- Trailing arm that raises and lowers a floor scrubber's squeegee.
- Datum: the pivot axis, an 8 mm pin across the machine, 78 mm above the floor, held by cheeks 88 mm apart inside.
- A lifting rope's eye, 4 mm thick, is pinned on the centre line 154 mm behind and 5 mm below.
- The squeegee's carrier lies flat with its underside 19.6 mm below the axis. It swings on an upright 8 mm pin 75 mm behind, and a second upright pin 133 mm behind limits the swing. Bush and washer need 1 mm under the carrier.
- An axle bridge 31 mm above the axis reaches 75 mm behind it. The arm turns up by about 9 degrees.
- Raising: 6 kg of squeegee. Lowered, a foot on the squeegee puts 140 N on the pivot.
- Dirty water, no greasing. 1,500 a year.

Pins run in two directions here, two across and two upright. A U-shaped channel offers faces for both: its sides take pivot and rope pin, its floor takes the two upright pins.

It is 4.76 mm stainless steel, laser cut and folded, 85 mm wide outside. With a 1 mm bush flange on each side it fits between the cheeks with 1 mm to spare. The pivot holes are reamed in line to 10 mm for plain plastic bushes, which need no grease.

The floor's top lies 1 mm under the carrier, room for the swing bush's flange and the slide washer. The sides rise 10 mm above the pivot axis, which keeps them under the axle bridge when the arm turns up.

Strength is no issue: 140 N at 133 mm is 18.6 N m, and the channel's section modulus of about 3,000 mm³ turns that into 6 MPa. A flat bar would need welded lugs for the pivots.

The model, in CadQuery:

```python
"""Yoke. x runs rearward and z up from the floor; the pivot axis, the brief's datum, lies at x = 100, z = 78."""

import cadquery as cq

PLATE = 4.76
BEND_R = 6
PIN_HOLE = 8.2
BUSH_D = 10
LINK_OUT = 42.5
BAR_Z = 33
BAR_T = 25.4
BAR_TOP = BAR_Z + BAR_T
YOKE_PIVOT = (100, 78)
YOKE_X = (88, 266)
ROPE_PIN = (254, 73)
SWING_X = 175
SWING_STOP = 58
YOKE_FLOOR = BAR_TOP - 1 - PLATE


def pin_holes(spot, d, half):
    return cq.Workplane("XZ").moveTo(*spot).circle(d / 2).extrude(half, both=True)


top = YOKE_PIVOT[1] + 10
length = YOKE_X[1] - YOKE_X[0]
height = top - YOKE_FLOOR

channel = (
    cq.Workplane("XY", origin=(YOKE_X[0], 0, YOKE_FLOOR))
    .box(length, 2 * LINK_OUT, height, centered=(False, True, False))
    .edges("|X and <Z")
    .fillet(BEND_R + PLATE)
)
inside = (
    cq.Workplane("XY", origin=(YOKE_X[0], 0, YOKE_FLOOR + PLATE))
    .box(length, 2 * (LINK_OUT - PLATE), height - PLATE, centered=(False, True, False))
    .edges("|X and <Z")
    .fillet(BEND_R)
)
swing_holes = (
    cq.Workplane("XY", origin=(0, 0, YOKE_FLOOR))
    .pushPoints([(SWING_X, 0), (SWING_X + SWING_STOP, 0)])
    .circle(PIN_HOLE / 2)
    .extrude(PLATE)
)

yoke = (
    channel.cut(inside)
    .cut(pin_holes(YOKE_PIVOT, BUSH_D, LINK_OUT))
    .cut(pin_holes(ROPE_PIN, PIN_HOLE, LINK_OUT))
    .cut(swing_holes)
)

result = yoke
```
